The front door of a router's control cabinet opens on a hole in the front sheet, 440 mm wide and 557 mm high. Operators keep a hand pendant there, 110 x 160 x 35 mm, with a magnet in its back and 1.7 m of 6 mm lead that enters through an M16 gland. Behind the hole, 68 mm from the front sheet's inner face, 380 V switchgear begins, and nobody who opens this door may reach it. To the side, the screw of the door's catch sits 245 mm from the hole's middle; below, an air filter ends 43 mm under the hole. Design the part that separates the two, for 150 cabinets a year.

A closed pan behind the hole does both jobs: it stores the pendant and walls off the live parts. It is made of steel because the pendant holds on by its magnet, in 1.5 mm DC01, laser cut and bent.

The pan measures 456 x 573 mm, so its rim lies 8 mm outside the hole all round and can be welded to the back of the front sheet. That keeps it clear of the catch's screw and of the filter. It is 60 mm deep, which leaves 8 mm to the switchgear. Over the pendant 23 mm remain for the coiled lead.

Four sides are bent up from one blank, with reliefs and a small gap at the corners. The only opening in the back is a 16.5 mm hole for the gland, near an upper corner and away from the pendant.

The model, in CadQuery:

```python
"""Locker. A pan behind the front door: it holds the pendant, and walls that door off from the live gear.

Its origin is on the rear face of its back, behind the hole's middle; y points up and z toward the door, so the rim at z = 60 meets the front sheet.
"""

import math

import cadquery as cq

SHEET = 1.5
LOCKER, LOCKER_PORT, LOCKER_THREAD = (456, 573, 60), (150, 220), 16


def flange(plane, reach, run, depth, t, gap=0.2):
    """A bend and its upright wall, on the side that lies at reach along the plane's x."""
    u = reach - 2 * t
    s = math.sqrt(0.5)
    heel = (
        cq.Workplane(plane)
        .moveTo(u, 0)
        .threePointArc((u + 2 * t * s, 2 * t * (1 - s)), (u + 2 * t, 2 * t))
        .lineTo(u + t, 2 * t)
        .threePointArc((u + t * s, 2 * t - t * s), (u, t))
        .close()
        .extrude(run / 2 - 3 * t, both=True)  # corner reliefs
    )
    wall = (
        cq.Workplane(plane)
        .center(reach - t / 2, (depth + 2 * t) / 2)
        .rect(t, depth - 2 * t)
        .extrude(run / 2 - t - gap, both=True)
    )
    return heel.union(wall)


width, height, depth = LOCKER

part = (
    cq.Workplane("XY")
    .rect(width - 4 * SHEET, height - 4 * SHEET)
    .pushPoints([LOCKER_PORT])
    .circle((LOCKER_THREAD + 0.5) / 2)
    .extrude(SHEET)
)

for side in (
    flange("XZ", width / 2, height, depth, SHEET),
    flange("YZ", height / 2, width, depth, SHEET),
):
    part = part.union(side).union(side.rotate((0, 0, 0), (0, 0, 1), 180))

result = part
```
